This is the top layer of the foot under a small robot arm that stands loose on a table. Datum: the arm's turning axis, y to the rear.

A box 126 mm square stands on it, centred, with walls 1.5 mm thick and an open back. Each wall has two tabs, 12 mm wide, that go down through your sheet and a 1 mm sheet glued below: side walls on x = ±62.25 at y = -44 and 38, front wall on y = -62.25 at x = -44 and 38. The lower sheet ends at y = -96 in front. Behind, an electronics tray starts at y = 113; a tape from its rim sticks to your sheet between y = 94 and 102.

Worst load: 20 g held 258 mm out, 30 g of forearm at 186 mm, 27 g of link at 70 mm, with 57 g of turret on the axis. We build one.

First, does it tip? The pair of sheets would tilt about the lower one's front edge, 96 mm out. Block and forearm tip with 0.196 x 0.162 + 0.294 x 0.090 = 0.058 N m. Turret and link hold with 0.559 x 0.096 + 0.265 x 0.026 = 0.061 N m, before box and electronics are counted. So a foot of this size stands.

It lies flat and is glued to a second layer, so 1 mm card is enough, cut on the laser in one go. I make it 208 x 204 mm. The rear edge at y = 102 gives the tray's tape its full landing and stays 11 mm clear of the tray.

The six slots are 12.2 x 1.7 mm, 0.2 mm over the tabs each way. They set the box square while the glue is still soft. Their uneven places, -44 and 38, keep a wall from going in end for end.

CAD program (CadQuery, mm):

```python
"""Base sheet."""

import cadquery as cq

BOARD = 1.5
SHEET = 1
TAB, TAB_PLAY = 12, 0.2  # tabs that locate a wall in its slots
SHEET_W, SHEET_L = 208, 204
BOX = 126
WALL_TABS = (-44, 38)  # uneven, so that a wall goes in one way only

WALL_LINE = (BOX - BOARD) / 2
SIDE_TAB_PLACES = [(side * WALL_LINE, y) for side in (-1, 1) for y in WALL_TABS]
WALL_TAB_PLACES = [(x, -WALL_LINE) for x in WALL_TABS]


def make_base_sheet():
    slot_length, slot_width = TAB + TAB_PLAY, BOARD + TAB_PLAY
    return (
        cq.Workplane("XY")
        .box(SHEET_W, SHEET_L, SHEET, centered=(True, True, False))
        .faces(">Z")
        .workplane(origin=(0, 0, 0))
        .pushPoints(SIDE_TAB_PLACES)
        .rect(slot_width, slot_length)
        .cutThruAll()
        .faces(">Z")
        .workplane(origin=(0, 0, 0))
        .pushPoints(WALL_TAB_PLACES)
        .rect(slot_length, slot_width)
        .cutThruAll()
    )


result = make_base_sheet()
```
